Where the encoder cable leaves a servo motor's cover it needs a part that seals it to IP55 and resists a 50 N pull.

Datum: the cover's flat pad, on the cable's axis; x runs along the motor, y across, heights from the pad, mm.
- Cable: 6 across, straight up through a 7.5 hole.
- Rubber bush: 10 across, 4 high, bore 5.6, standing on the pad. It seals when squeezed by about 0.5.
- Cover: two blind M3 threads at y = ±9, 5.5 deep. Screws are M3 x 10.
- Room: the pad is 26 long in y. In x, it reaches 6.7 on one side, where a cable nut stands 7.7 away, and 6.5 on the other, where the cover ends 11.5 away. Height up to 20.

It sits outside on a machine, near oil and coolant, at up to about 100 °C. We make 20,000 motors a year.

The bush does the sealing, so this part has to press it evenly onto the pad and round the cable. Its pocket is 10.2 mm across and 3.5 mm deep. When the foot meets the pad, the 4 mm bush is squeezed by 0.5 mm, whatever the screws' torque. Above it a 6.5 mm hole guides the cable for another 4.5 mm, up to its rounded rim, so a sideways tug bends it there and not in the rubber. A sharp rim would chafe the cable where it bends, so this one has a 1 mm radius.

I mould it in PBT-GF30, which stands oil and stays stiff between the screws. The foot is 13 x 25 mm with cut corners, and the part is 9 mm high. The ears are 5.5 mm thick, so an M3 x 10 reaches 4.5 mm into its blind thread without bottoming.

Four small cores, 4.3 mm deep, thin the solid places between the pocket and the screw holes from below. Pocket, holes and cores all draw from the foot, and the rounded rim from the top, so the mould needs no slide. The grip at 50 N needs a pull test.

The part in build123d (millimetres):

```python
"""Encoder outlet. z = 0 lies on the cover. It squeezes a rubber bush onto the cover and round the cable."""

from build123d import *

DRAFT = 1
M3_CLEAR = 3.4
BUSH_SQUEEZE = 0.5
CLAMP = (13, 25, 9)
CLAMP_CORNER = 3.2
CLAMP_CORNER_R = 1.5
CLAMP_EDGE_R = 0.8
CLAMP_SCREW_Y, CLAMP_EAR, CLAMP_NOTCH = 9, 5.5, 6.4
CABLE_HOLE_D, CABLE_RIM_R = 6.5, 1
CLAMP_BUSH_D, CLAMP_BUSH_HIGH, CLAMP_CORE_D, CLAMP_CORE_DEEP = 10, 4, 2.4, 4.3
CLAMP_CORES = [(x, y) for x in (-4, 4) for y in (-6.4, 6.4)]
CLAMP_SCREWS = [(0, side * CLAMP_SCREW_Y) for side in (-1, 1)]


def circles(places, diameter, z=0):
    with BuildSketch(Plane.XY.offset(z)) as holes:
        with Locations(*places):
            Circle(diameter / 2)
    return holes.sketch


pocket = CLAMP_BUSH_HIGH - BUSH_SQUEEZE
with BuildPart() as clamp:
    with BuildSketch() as foot:
        Rectangle(CLAMP[0], CLAMP[1])
        chamfer(foot.vertices(), CLAMP_CORNER)
        fillet(foot.vertices(), CLAMP_CORNER_R)
    extrude(amount=CLAMP[2], taper=DRAFT)
    fillet(clamp.faces().sort_by(Axis.Z)[-1].edges(), CLAMP_EDGE_R)
    with BuildSketch(Plane.XY.offset(CLAMP[2])):
        with Locations(*[(x, y * 1.5) for x, y in CLAMP_SCREWS]):
            SlotCenterToCenter(CLAMP_SCREW_Y, CLAMP_NOTCH, rotation=90)
    extrude(amount=CLAMP_EAR - CLAMP[2], taper=2, mode=Mode.SUBTRACT)
    extrude(circles([(0, 0)], CLAMP_BUSH_D + 0.2), amount=pocket, taper=2, mode=Mode.SUBTRACT)
    extrude(circles([(0, 0)], CABLE_HOLE_D, pocket), amount=CLAMP[2] - pocket, taper=DRAFT, mode=Mode.SUBTRACT)
    fillet(clamp.faces().sort_by(Axis.Z)[-1].inner_wires()[0].edges(), CABLE_RIM_R)  # the cable bends over this rim
    extrude(circles(CLAMP_SCREWS, M3_CLEAR), amount=CLAMP_EAR, taper=DRAFT, mode=Mode.SUBTRACT)
    extrude(circles(CLAMP_CORES, CLAMP_CORE_D), amount=CLAMP_CORE_DEEP, taper=2, mode=Mode.SUBTRACT)

result = clamp.part
```
